The twelve coils of an AC servo motor form three phases of four coils each. This part joins the last wire end of every phase and so makes the motor's star point.

- Wire ends: three, of 0.8 mm copper, parallel to the motor axis. They stand on a radius of 29.9 mm round that axis, 30° apart.
- Support: the part lies on the flat floor of an insulating ring. The wires come up through the floor and end 1 mm above it.
- Room: between 28 and 32 mm radius, and 1 mm high. Links at other voltages run outside this lane.
- Current: 3.5 A per phase continuously, and about 8.5 A in short peaks.
- Surroundings: buried in epoxy resin afterwards, at up to 155 °C. The joints can't be reached again.
- Quantity: 20,000 a year, one per motor.

Three wires have to meet in a lane 4 mm wide and 1 mm high, so I use one flat strip, blanked from 0.8 mm ETP copper. It stays bare, since clean copper takes solder well.

The strip follows the 29.9 mm radius and is 1.4 mm wide. That gives 1.4 × 0.8 = 1.12 mm², or 3.1 A/mm² at 3.5 A. The 0.8 mm wire itself carries 7 A/mm², so the link is not the hot spot.

Each wire has an eye of 2.6 mm with a 1 mm hole, which leaves 0.1 mm all round for the solder. The copper beside the hole adds up to 1.28 mm², so the hole doesn't throttle the strip. The wire stands 0.2 mm above the copper, where a fillet of solder can form. The eyes reach 31.2 mm radius and stay 0.8 mm inside the lane's outer limit.

CAD program (OpenSCAD, mm):

```openscad
// Star link.

$fn = 96;

TEETH = 12;
TAIL_IN = [29.5, 5];
TAIL_HOLE = 1;
LINK_T = 0.8;
LINK_W = 1.4;
LINK_EYE = 2.6;
TOOTH_STEP = 360 / TEETH;

function arc(r, from, to, steps = 60) =
    [for (i = [0 : steps])
        let (a = from + (to - from) * i / steps)
        r * [cos(a), sin(a)]];

module at_eyes() {
    for (k = [0 : 2])
        rotate(k * TOOTH_STEP)
            translate(TAIL_IN)
                children();
}

// Curved strip about the origin, from the first eye to the last
module strip() {
    r = norm(TAIL_IN);
    start = atan2(TAIL_IN[1], TAIL_IN[0]);
    end = start + 2 * TOOTH_STEP;
    polygon(concat(
        arc(r + LINK_W / 2, start, end),
        arc(r - LINK_W / 2, end, start)
    ));
}

module star_link() {
    linear_extrude(LINK_T)
        difference() {
            union() {
                strip();
                at_eyes() circle(d = LINK_EYE);
            }
            at_eyes() circle(d = TAIL_HOLE);
        }
}

star_link();
```
